Fitted to the shaft of a 1.3 kW servo motor, this pinion drives an 80-tooth, module 1.5 wheel in a robot's wrist train, at 90 mm centres. Measured from the motor shaft's shoulder, which is 20 mm across, the shaft is 16 mm thick and 29.5 long, has a 5 mm key standing 2 mm proud and an M5 thread in its end, and the wheel's 12 mm face lies from 18 to 30 mm; when the motor is drawn out, the pinion must pass another wheel, 115.5 mm over its tips, on the same 90 mm centres. It carries 4.1 N m steadily and 10.3 at peak, both ways, at up to 4,200 rpm in grease; 300 are needed a year, and our shop can't grind teeth.

Ninety millimetres of centres and an 80-tooth wheel leave 40 teeth. Their tips reach 31.5 mm from the shaft, and the wheel they must pass leaves 32.25, so the motor comes out with its pinion on.

At 10.3 N m the teeth carry 343 N, about 400 MPa on the flanks. Steel 42CrMo4, bought hardened and tempered, takes that as hobbed, with no quench to warp the teeth. The blank is turned from bar, its bore is ground, and the teeth are hobbed on that bore.

The teeth are 12 mm wide, at the far end of an 18 mm hub, which brings them level with the wheel. The hub is 28 mm across and leaves 3.7 mm over the keyway. The pinion is 30 mm long, half a millimetre more than the shaft, so a washer under the M5 end screw clamps the pinion and not the shaft. The broached keyway is 2.3 mm deep, so the key bears on its sides only.

The model, in CadQuery:

```python
"""Short pinion."""

import math
import cadquery as cq


def polar(radius, angle):
    return radius * math.cos(math.radians(angle)), radius * math.sin(math.radians(angle))


BACKLASH = 0.04
PRESSURE_ANGLE = math.radians(20)


def flank(module, teeth, backlash=BACKLASH):
    """Points (radius, half the tooth's angle) up an involute flank."""
    pitch = module * teeth / 2
    base, root, tip = pitch * math.cos(PRESSURE_ANGLE), pitch - 1.25 * module, pitch + module

    def half(radius):
        slope = math.acos(base / radius)
        return (math.pi / 2 - backlash) / teeth + math.tan(PRESSURE_ANGLE) - PRESSURE_ANGLE - math.tan(slope) + slope

    return [(root, half(base))] + [(r, half(r)) for r in (base, (base + tip) / 2, tip)]


def toothed(plane, module, teeth):
    """The outline of a spur wheel with a tooth on +x."""
    side = flank(module, teeth)
    for k in range(teeth):
        def at(radius, angle):
            return polar(radius, math.degrees(angle) + 360 * k / teeth)

        up, down = [at(r, -a) for r, a in side], [at(r, a) for r, a in side[::-1]]
        plane = plane.lineTo(*up[0]) if k else plane.moveTo(*up[0])
        plane = (
            plane.lineTo(*up[1])
            .threePointArc(up[2], up[3])
            .threePointArc(at(side[-1][0], 0), down[0])
            .threePointArc(down[1], down[2])
            .lineTo(*down[3])
        )
    return plane.close()


SHAFT = 16
KEY = (5, 2)  # width, height above the shaft
WRIST_MODULE, WRIST_CENTRES, WHEEL_WIDTH = 1.5, 90, 12
WHEEL_TEETH = 80
PINION_TEETH = round(2 * WRIST_CENTRES / WRIST_MODULE) - WHEEL_TEETH

PINION_HUB = 28
PINION_SEAT = 30
PINION_KEYWAY = (KEY[0], KEY[1] + 0.3)
LEAD = 0.3  # lead-in chamfer of the bore

start, end = PINION_SEAT - WHEEL_WIDTH, PINION_SEAT
width, depth = PINION_KEYWAY
radius = SHAFT / 2

teeth = toothed(cq.Workplane("XY", origin=(0, 0, start)), WRIST_MODULE, PINION_TEETH).extrude(WHEEL_WIDTH)
hub = cq.Workplane("XY").circle(PINION_HUB / 2).extrude(start)
bore = (
    cq.Workplane("XZ")
    .polyline([
        (0, 0),
        (radius + LEAD, 0),
        (radius, LEAD),
        (radius, end - LEAD),
        (radius + LEAD, end),
        (0, end),
    ])
    .close()
    .revolve(360, (0, 0), (0, 1))
)
keyway = cq.Workplane("XY").box(radius + depth, width, end, centered=(False, True, False))

result = teeth.union(hub).cut(bore).cut(keyway)
```
